- Keeps rain out of the electronics well in the middle of a drone's two-part hub. One piece seals the sector between two neighbouring arms.
- Datum: hub centre, in the split plane. The flat faces of the two halves stand 0.4 mm apart when bolted.
- The well is a hexagon, 58 mm from centre to each flat, with an arm leaving through the middle of each flat.
- Arm tubes are 40 mm across, 60° apart, and begin 86 mm out. Inboard of them run open cable channels 32 mm wide.
- Screw holes up to 5 mm across open into the face 100 mm out, 28 mm to the side of an arm axis.
- It is laid on the lower half before the arms go in.
- 0 to 40 °C; 1,800 a year.

Water can come in through the 0.4 mm slit and along the sides of the tubes. I use soft foam 0.6 mm thick, which the closed halves squeeze by a third, so it fills the slit without holding the halves apart.

The piece is a 5 mm band that follows the well's corner, 1 mm back from its edge, then turns outward beside both arms. It ends 104 mm out, 18 mm past the start of the tubes. Its inner edge lies 19.8 mm from the arm axis, so the foam presses 0.2 mm against the tube's flank. Its outer edge, at 24.8 mm, stays clear of the screw holes, which begin at 25.5 mm.

A steel-rule die cuts the outline from self-adhesive sheet. The adhesive holds the band in place while the arms are lowered in.

CAD program (CadQuery, mm):

```python
"""Hub gasket, drawn about the hub's axis; z = 0 is its underside, which lies on the lower half, 0.2 below the split plane."""

import math
import cadquery as cq

WELL = 58
HUB_GASKET_T, HUB_GASKET_W, HUB_GASKET_END = 0.6, 5, 104  # foam, squeezed 33 % between the halves
TUBE_D = 40


def tan(degrees):
    return math.tan(math.radians(degrees))


def polar(r, angle, side=0):
    """The point r along a ray at that angle, and side to the left of it."""
    c, s = math.cos(math.radians(angle)), math.sin(math.radians(angle))
    return (r * c - side * s, r * s + side * c)


def hub_gasket_plan():
    """A band that runs round a corner of the well and ends along the tubes on both sides of it."""
    side, front = TUBE_D / 2 - 0.2, WELL + 1
    half = [(front, side), (HUB_GASKET_END, side), (HUB_GASKET_END, side + HUB_GASKET_W), (front + HUB_GASKET_W, side + HUB_GASKET_W)]
    corner = lambda x: (x, x * tan(30))
    return [corner(front), *half, corner(front + HUB_GASKET_W), *[polar(x, 60, -y) for x, y in reversed(half)]]


gasket = cq.Workplane("XY").polyline(hub_gasket_plan()).close().extrude(HUB_GASKET_T)

result = gasket
```
